If a robot's waist drive runs away, this part hits the end stop on the fixed base, through a soft sleeve, and brings the turning arm to rest.

1. Datum: the turret's flat underside. A 30 mm socket goes 42 mm up into it, with an M10 thread in its roof.
2. The sleeve hangs below the face: 62 mm outside, 50 mm long, with a 30.2 mm bore that widens to 34.4 mm over the lowest 3 mm. It must not drop off, and is replaced after a blow.
3. Worst blow: 70 kN sideways, centred 30 mm below the face. The part must not stay bent.
4. Nothing may stand out below the sleeve.
5. Oily mist, indoors. 400 a year.

The blow bends the part at the socket's mouth: 70 kN × 30 mm = 2,100 N m. A 30 mm round with an 11 mm hole has a section modulus of about 2,600 mm³, so the stress is about 800 MPa. Mild steel would stay bent. I take 42CrMo4, hardened and tempered to 40 HRC.

It is turned, drilled and hardened, and then the shank is ground to 29.96 mm for a close fit. The shank fills all 42 mm of the socket, so the socket takes shear and bending. One long M10 screw through the middle only keeps the pin from falling out.

A 34 mm collar, 3 mm high, at the lower end sits in the sleeve's wider mouth and holds the sleeve up. The screw's head is sunk in a bore 17 mm wide and 17 mm deep. There the blow no longer bends the pin much, and nothing stands out below. Blackening is enough in oily air.

The part in FreeCAD (millimetres):

```python
"""Stop pin. z = 0 is the turret's underside, and +z points down, out of the socket."""

import FreeCAD as App
import Part
from FreeCAD import Vector

FIT = 0.04  # clearance of a pilot, taken off the shaft
LEAD_IN = 0.5
CLEAR = {3: 3.4, 4: 4.5, 5: 5.5, 6: 6.6, 8: 9, 10: 11, 12: 13.5}

STOP_SOCKET_SIZE, STOP_SOCKET_DEPTH = 30, 42  # takes the pin's shear and bending, so that its screw only keeps it in
STOP_PIN_TAP = 10  # through the socket's roof, into a hollow in the turret
STOP_PIN_OUT, STOP_PIN_COLLAR, STOP_SCREW_SEAT = 50, 3, 33

start = -STOP_SOCKET_DEPTH
collar = STOP_PIN_OUT - STOP_PIN_COLLAR
shaft_r = (STOP_SOCKET_SIZE - FIT) / 2
collar_r = 34 / 2

# The half section as (radius, z), with the outside corners chamfered
outer = [
    (shaft_r - LEAD_IN, start),
    (shaft_r, start + LEAD_IN),
    (shaft_r, collar),
    (collar_r - LEAD_IN, collar),
    (collar_r, collar + LEAD_IN),
    (collar_r, STOP_PIN_OUT - LEAD_IN),
    (collar_r - LEAD_IN, STOP_PIN_OUT),
]
inner = [(0, start), (0, STOP_PIN_OUT)]
points = [Vector(r, 0, z) for r, z in [*outer, *inner[::-1]]]
profile = Part.Face(Part.makePolygon([*points, points[0]]))
pin = profile.revolve(Vector(0, 0, 0), Vector(0, 0, 1), 360)  # 40 HRC, for 800 MPa of bending

# Bore for the screw's head, and the clearance hole for its shank
bore = Part.makeCylinder(17 / 2, STOP_PIN_OUT - STOP_SCREW_SEAT + 1, Vector(0, 0, STOP_SCREW_SEAT))
clearing = Part.makeCylinder(CLEAR[STOP_PIN_TAP] / 2, STOP_PIN_OUT - start + 2, Vector(0, 0, start - 1))

result = pin.cut(bore).cut(clearing)
Part.show(result)
```
